This pin carries a rocker with a drive wheel and a caster, which swings 3° each way under a warehouse robot.

Measure along the pin's axis from the outer face of the outer lug, inward positive. The lugs run from 0 to 9.53 and from 134.53 to 144.06 mm, both reamed to 25 mm. Between them the rocker turns on two greased bronze bushes of 25.03 mm bore, from 10.03 to 33.03 and from 111.03 to 134.03 mm. A keeper plate lies on the outer lug's outer face. It is 3.04 mm thick, at most 3.19, and its straight edge passes 9.6 mm from the axis; it must stop the pin from sliding out.

The worst load is 5 kN across the pin, nearly all through the inner bush. Floor dust gets here. Two per robot, 600 a year.

Small swings under load wear a pin more than they bend it. Bending at the inner bush is 5,000 N × 16.8 mm / 1,526 mm³ = 55 MPa, low for C45. The surface matters more, so the pin is turned, induction hardened, ground and hard-chromed.

Its diameter is 24.96 mm, which leaves 0.07 mm of play in the bushes and lets it slide through the reamed lugs. It ends 1 mm past the inner lug, so that lug bears over its full thickness. A 1 mm chamfer leads it in.

The keeper drops into a groove 19 mm in diameter and 3.5 mm wide. That leaves 0.3 mm beside the thickest sheet and 0.1 mm under its edge. The groove starts at the lug's outer face, outside the loaded span, so it doesn't weaken the pin where it bends. Its inner shoulder stops the pin from sliding out, and a land of 4.5 mm beyond it stops the pin from sliding in.

The part in build123d (millimetres):

```python
"""Hinge pin. z = 0 is the outer lug's outer face, and z points outward, so the brief's inward distances are -z here."""

from build123d import *

LEAD_IN = 0.5
PLATE = 9.53
HINGE_D = 25
TUBE_L = 118
BUSH_FLANGE = 3
END_PLAY = 0.5
LUG_GAP = TUBE_L + 2 * (BUSH_FLANGE + END_PLAY)
PIN_GROOVE = 19
PIN_GROOVE_W = 3.5  # the keeper's sheet may run 0.15 thick, and still has 0.3 of play


def outline(points, plane=Plane.XY, corner=fillet):
    """A polygon of (x, y) or (x, y, size of its corner)."""
    flat = [p[:2] for p in points]
    turn = sum(a[0] * b[1] - a[1] * b[0] for a, b in zip(flat, flat[1:] + flat[:1]))
    with BuildSketch(plane) as s:
        Polygon(*(flat if turn > 0 else flat[::-1]), align=None)
        for x, y, size in (p for p in points if len(p) == 3):
            corner(s.vertices().sort_by_distance((x, y, 0))[0], size)
    return s.sketch


def half_section(*points):
    """The section of a round piece: (diameter, z) or (diameter, z, chamfer)."""
    return outline([(p[0] / 2, *p[1:]) for p in points], Plane.XZ, chamfer)


d, long = HINGE_D - 0.04, LUG_GAP + 2 * PLATE + 1
with BuildPart() as p:
    revolve(half_section((0, -long), (d, -long, 1), (d, 0), (PIN_GROOVE, 0), (PIN_GROOVE, PIN_GROOVE_W), (d, PIN_GROOVE_W), (d, 8, LEAD_IN), (0, 8)), Axis.Z)

result = p.part
```
